This carriage hangs the upright unit of a glue robot on its beam: about 70 N, tilting forward with 6 N·m. Datum: belt loop's middle, on the rail's seat; x along the beam, y down, z forward.

Two rail blocks, 42 x 32 mm, stand at x ±31, y -35, with faces at z 16 and M3 threads on 20 x 25. A belt clamp with its face at z 16 needs M3 at (±15, 2), a sensor flag M3 at (-40, 13.5) and (-28, 13.5).

The beam is open 45 mm each way from y -12, and its front is at z 24. A cover 78 mm high and 3 mm thick lies on that front, centred on the opening, so the carriage must pass above and below it. The upright unit's flat back comes at z 36, with M5 at x ±36, y -12 ± 47, and 4 mm dowels at x 0, y -12 ± 47.

Yearly need: 300.

The shape is the same all along x: a plate behind the cover, two webs round it and two flanges in front. An extrusion in 6063 gives that directly, cut to 104 mm, the length over both blocks.

The webs have 1 mm to the beam's opening and 1.5 mm to the cover. That leaves them 3.5 mm thick, which is ample: 6 N·m over webs about 85 mm apart is some 70 N each. The plate is 6.5 mm thick over the blocks and stays 1.5 mm behind the cover. The flanges are 8 mm thick, for M5 threads and pressed dowels.

The blocks' seat is milled 1 mm into the profile and leaves a shoulder above them. The head's weight rests on it, and it squares the carriage to the rail. Seat, shoulder and dowel holes are made in one set-up, so the upright unit stands square too. Heads over the blocks sit in shallow counterbores, those over the clamp are countersunk.

The part in CadQuery (millimetres):

```python
"""X carriage."""

import cadquery as cq

CLEAR = {3: 3.4, 4: 4.5, 5: 5.5, 6: 6.6, 8: 8.5}
DOWEL_D = 4
DOWEL_TIGHT = -0.02
MIDDLE, RAIL_Y, BLOCK_X = -12, -35, 31
SHOULDER_H = 1
BLOCK_W = 32
BLOCK_TOP = 16
BLOCK_PITCH = (20, 25)
X_CARRIAGE_T = 6.5
BLOCK_HEAD = (6.5, 2)
CLAMP_SCREWS = [(-15, 2), (15, 2)]
SENSOR_Y = 20
FLAG_X = -34
FLAG_HOLE = 6.5
FLAG_PITCH = 12
X_CARRIAGE_L, X_CARRIAGE_TOP, Z_MOUNT_PITCH = 104, 36, (72, 94)
X_PLATE_W, X_FLANGE_W, X_FLANGE_T = 88, 108, 8
BOTH = (-1, 1)


def corners(pitch, at=(0, 0)):
    return [(at[0] + i * pitch[0] / 2, at[1] + j * pitch[1] / 2) for i in BOTH for j in BOTH]


BLOCK_DATUM = RAIL_Y - BLOCK_W / 2


def x_carriage_body():
    """A plate with a shoulder for the blocks, and two webs that reach round the face cover."""
    low, under, top = BLOCK_TOP - SHOULDER_H, X_CARRIAGE_TOP - X_FLANGE_T, X_CARRIAGE_TOP
    half, flange, inner = X_PLATE_W / 2, X_FLANGE_W / 2, 40.5
    floor = BLOCK_TOP + X_CARRIAGE_T
    shoulder = BLOCK_DATUM - MIDDLE
    section = [
        (-half, low), (shoulder, low), (shoulder, BLOCK_TOP), (half, BLOCK_TOP),
        (half, under), (flange, under), (flange, top), (inner, top), (inner, floor),
        (-inner, floor), (-inner, top), (-flange, top), (-flange, under), (-half, under),
    ]
    rounded = [(-half, low), (flange, under), (-flange, under), (inner, floor), (-inner, floor)]
    return (
        cq.Workplane("YZ", origin=(-X_CARRIAGE_L / 2, MIDDLE, 0))
        .polyline(section).close()
        .extrude(X_CARRIAGE_L)
        .edges("|X")
        .filter(lambda e: any(
            abs(e.Center().y - MIDDLE - y) < 0.01 and abs(e.Center().z - z) < 0.01 for y, z in rounded))
        .fillet(0.5)
    )


plate_top = cq.Workplane("XY", origin=(0, 0, BLOCK_TOP + X_CARRIAGE_T))
flange_top = cq.Workplane("XY", origin=(0, MIDDLE, X_CARRIAGE_TOP))

block_screws = [p for s in BOTH for p in corners(BLOCK_PITCH, (s * BLOCK_X, RAIL_Y))]
flag_screws = [(FLAG_X + s * FLAG_PITCH / 2, SENSOR_Y - FLAG_HOLE) for s in BOTH]

result = (
    x_carriage_body()
    # blocks
    .copyWorkplane(plate_top)
    .pushPoints(block_screws)
    .cboreHole(CLEAR[3], *BLOCK_HEAD)
    # clamp, countersunk for ISO 10642
    .copyWorkplane(plate_top)
    .pushPoints(CLAMP_SCREWS)
    .cskHole(CLEAR[3], 2.24 * 3 + 0.1, 90)
    # flag, tapped M3
    .copyWorkplane(plate_top)
    .pushPoints(flag_screws)
    .hole(3)
    # dowels
    .copyWorkplane(flange_top)
    .pushPoints([(0, s * Z_MOUNT_PITCH[1] / 2) for s in BOTH])
    .hole(DOWEL_D + DOWEL_TIGHT)
    # z housing, tapped M5
    .copyWorkplane(flange_top)
    .pushPoints(corners(Z_MOUNT_PITCH))
    .hole(5)
)
```
